Front skin of a kiosk's canopy, between two black rims. Datum: booth's front left floor corner; x right, y back, z up.

- Lower rim's top z 2010, upper rim's underside z 2334; both tubes span y 0–40.
- Four such skins together carry the upper rim and roof, about 80 kg.
- Side skins have outer faces x 25 and 1642 and begin at y 85.
- Five decorative slats a side, 50 high, 15 thick, wrap the corners. Their backs lie at y 25 with R20 bends. M4 threads: x 465 and 1202, z 2040 to 2308, every 67; screwed from inside.
- A round sign hangs in front of the slats on 4.2 mm screws from inside: (x 200, z 2143.5), (340, 2143.5), (270, 2210.5). Its lead passes an 8 mm grommet at (270, 2073.5).
- A 580 × 322 board is welded on at x 833.
- 100 a year.

This skin also works as a wall. A quarter of the roof is about 200 N on an edge 1.6 m long and 2 mm thick, which is next to nothing, so no posts are needed inside the canopy.

I laser cut it from DC01 and bend both ends back, 60 mm deep, to meet the side skins. The returns keep the tall sheet upright and move the weld seams off the front corners. The bends are R18 inside, so R20 outside, and the slats lie close round them.

It stands 324 mm high, exactly between the rims, and is welded to both. Slat and sign screws get 5 mm holes. The sign's screws and lead pass through the 17 mm gaps between the slats, so no slat has to be drilled for them.

Welding and powder coating come before the slats, which wouldn't stand the oven.

The part in CadQuery (millimetres):

```python
"""Front fascia."""

import cadquery as cq

HEIGHT = 2400
SKIN = 2
RIM_H = 60
CANOPY_Z = 1950
ROOF_Z = HEIGHT - 6  # under the roof sheets and their screws
TOP_RIM_Z = ROOF_Z - RIM_H
FASCIA_IN, FASCIA_RIGHT, FASCIA_R, FASCIA_LEG = 25, 1642, 20, 85
SLAT_PITCH = 67
SLAT_Z = [2040 + SLAT_PITCH * k for k in range(5)]
SLAT_SCREW_X = 440
SIGN_H = 285
SIGN_AT = (270, 2166)
SIGN_SCREWS = [(-70, -22.5), (70, -22.5), (0, 44.5)]
CLEAR = 5


def about(centre, spots):
    return [(centre[0] + u, centre[1] + v) for u, v in spots]


def fascia_end():
    bottom = CANOPY_Z + RIM_H
    return (
        cq.Workplane("XY", origin=(FASCIA_IN, FASCIA_IN, bottom))
        .box(FASCIA_RIGHT - FASCIA_IN, FASCIA_LEG - FASCIA_IN, TOP_RIM_Z - bottom, centered=False)
        .edges("|Z and <Y")
        .fillet(FASCIA_R)
        .faces("<Z or >Z or >Y")
        .shell(-SKIN)
    )


result = (
    fascia_end()
    .copyWorkplane(cq.Workplane("XZ", origin=(0, FASCIA_IN, 0)))
    .pushPoints([(x, z) for x in (FASCIA_IN + SLAT_SCREW_X, FASCIA_RIGHT - SLAT_SCREW_X) for z in SLAT_Z])
    .hole(CLEAR, SKIN)
    .pushPoints(about(SIGN_AT, SIGN_SCREWS))
    .hole(CLEAR, SKIN)
    .pushPoints(about(SIGN_AT, [(0, -SIGN_H / 2 + 50)]))
    .hole(8, SKIN)
)
```
